- This layer keeps a heater's warmth out of the aluminium carrier that holds it.
- Datum: the centre of the carrier's face, which is 110 × 74 mm.
- On the other side lies a 1 mm heater foil of the same outline, 120 W and up to 90 °C, backed by a heavy aluminium block.
- The foil's thermostat and fuse stand 4 mm proud towards the carrier, at x 8 to 28, y ±5.
- The leads run from there into a 12 mm hole in the carrier at x = 36, y = 0.
- Four M3 screws clamp the stack at x = ±36, y = ±18.
- The heater may be pressed against its load with 470 N. The carrier turns over in use.
- Nearby surfaces are wiped with 70% ethanol.
- Yearly need: 150.

PEEK is a poor conductor that stays stiff under clamping screws at 90 °C, and ethanol does not harm it. The part is milled from plate.

Its 5 mm thickness does two things. It gives the 4 mm thermostat 1 mm of air, so the foil lies flat. It also limits the heat that escapes: with the carrier still at 20 °C, about 0.25 × 0.0075 × 70 / 0.005 = 26 W passes, out of 120 W, and less as the carrier warms. With the foil directly on the carrier, that metal would have to be heated as well. The four screws still bridge the layer.

One window, 39 × 16 mm, runs from x = 4 to 43. It holds the thermostat and fuse and carries the leads on to the carrier's hole, so no separate groove is needed. Elsewhere the layer is solid but for four screw holes, and supports the foil up to its edges. The pressing force is spread to 470 / 7,500 = 0.06 MPa.

The model, in FreeCAD:

```python
"""Insulator."""

import FreeCAD as App
import Part
from FreeCAD import Vector

CARRIER = (110, 74)
LEAD_OUT = 36
INSULATOR = 5
CLEAR = {3: 3.4, 4: 4.5, 5: 5.5, 6: 6.6}


def grid(du, dv):
    return [(u, v) for u in (-du / 2, du / 2) for v in (-dv / 2, dv / 2)]


HEATER_SCREWS = grid(72, 36)


def span(u0, u1, v0, v1, r, thickness):
    """A rectangle between its edges, with rounded corners and a thickness."""
    box = Part.makeBox(u1 - u0, v1 - v0, thickness, Vector(u0, v0, 0))
    corners = [e for e in box.Edges if e.BoundBox.ZLength > thickness / 2]
    return box.makeFillet(r, corners)


def holes(spots, d, depth):
    return [Part.makeCylinder(d / 2, depth, Vector(x, y, 0)) for x, y in spots]


def carrier_layer(thickness):
    length, width = CARRIER
    return span(-length / 2, length / 2, -width / 2, width / 2, 4, thickness)


p = carrier_layer(INSULATOR)
p = p.cut(span(4, LEAD_OUT + 7, -8, 8, 4.5, INSULATOR))
p = p.cut(holes(HEATER_SCREWS, CLEAR[3], INSULATOR))

result = p.removeSplitter()
Part.show(result)
```
